On the back of each of a toy robot's hands sits a crimson guard, while the hand itself is pink and nothing may be painted. The hand is a hollow shell with a 1.6 mm wall, made of two halves that close on its middle plane, and they share a slot through that wall, 4.9 mm along the hand and 3.7 across the plane; taking the slot's middle as datum, the skin there leans 10° from upright and a knuckle guard begins 6 mm below. The guard must survive a child's pulling without tools or loose fasteners, and with two hands on each toy 100,000 are needed a year.

Since the hand closes round the slot, the plate needs no screw. I give it a neck, 4.8 x 3.6 mm, that fills the slot, and behind the wall a head 6.8 mm long. The plate is laid into one half, and the other half traps it. To pull it off, a child would have to shear the head or open the hand.

It is a solid ABS moulding in crimson. The outer plate is 12 mm wide and about 3 mm thick at the slot. Its inner side follows the leaning skin, and it ends 5.4 mm below the slot's middle, short of the knuckle guard.

The shape is the same on both sides of the middle plane, so one mould serves left and right hands. The mould parts in that plane too: the outer plate is widest there and narrows by 0.6° each way. Neck and head are straight, as they reach only 1.8 mm into each mould half.

The part in CadQuery (millimetres):

```python
"""Hand plate, drawn as the hand hangs: x points out of the back of the hand, y up.
The slot's middle lies at x = 12.35, y = -8.5; the hand's middle plane, its seam, is z = 0."""

import math
import cadquery as cq


def lean(height, angle):
    return abs(height) * math.tan(math.radians(angle))


RIB_DRAFT = 0.6
HAND_PLATE = [(9.2, 1.3), (10.4, 2.6, 0.5), (12.6, -0.8, 3), (15.6, -8, 3), (15.4, -11.5, 1), (14.6, -13.9), (13.1, -13.9), (12.5, -8), (11.1, -2.5)]
HAND_PLATE_Y, HAND_PLATE_W = -8.5, 6


def inset(points, by):
    """The points of a closed outline, moved inward."""
    ring = [cq.Vector(p[0], p[1], 0) for p in points]
    turn = math.copysign(1, sum(a.cross(b).z for a, b in zip(ring, ring[1:] + ring[:1])))
    moved = []
    for a, p, b in zip(ring[-1:] + ring, ring, ring[1:] + ring[:1]):
        n1, n2 = (cq.Vector(0, 0, turn).cross(e.normalized()) for e in (p - a, b - p))
        moved.append(p + (n1 + n2) * (by / (1 + n1.dot(n2))))
    return moved


def cornered(corners, z=0, shrink=0):
    """A closed outline of straights through corners (x, y) or (x, y, radius).
    It starts at a sharp corner; the rounded corners point outward."""
    ring = inset(corners, shrink)
    outline = cq.Workplane("XY", origin=(0, 0, z)).moveTo(ring[0].x, ring[0].y)
    for a, p, b, corner in zip(ring, ring[1:], ring[2:] + ring[:1], corners[1:]):
        if len(corner) < 3:
            outline = outline.lineTo(p.x, p.y)
            continue
        u, v = (a - p).normalized(), (b - p).normalized()
        r = corner[2] - shrink
        half = math.acos(u.dot(v)) / 2
        start = p + u * (r / math.tan(half))
        middle = p + (u + v).normalized() * (r / math.sin(half) - r)
        end = p + v * (r / math.tan(half))
        outline = outline.lineTo(start.x, start.y).threePointArc((middle.x, middle.y), (end.x, end.y))
    return outline.close().val()


def both_ways(corners, depth):
    """A prism that is widest in the seam and drafted to both sides."""
    far = lean(depth, RIB_DRAFT)
    return cq.Solid.makeLoft([cornered(corners, -depth, far), cornered(corners, 0), cornered(corners, depth, far)], True)


def hand_plate_tab():
    """The neck that passes the palm's wall and the head behind it."""
    neck = cq.Workplane("XY").box(3.4, 4.8, 3.6).translate((-0.9, 0, 0))
    head = cq.Workplane("XY").box(1.15, 6.8, 3.6).translate((-2.525, 0, 0))
    return neck.union(head).rotate((0, 0, 0), (0, 0, 1), 10).translate((12.35, HAND_PLATE_Y, 0))


plate = cq.Workplane(obj=both_ways(HAND_PLATE, HAND_PLATE_W)).union(hand_plate_tab())

result = plate
```
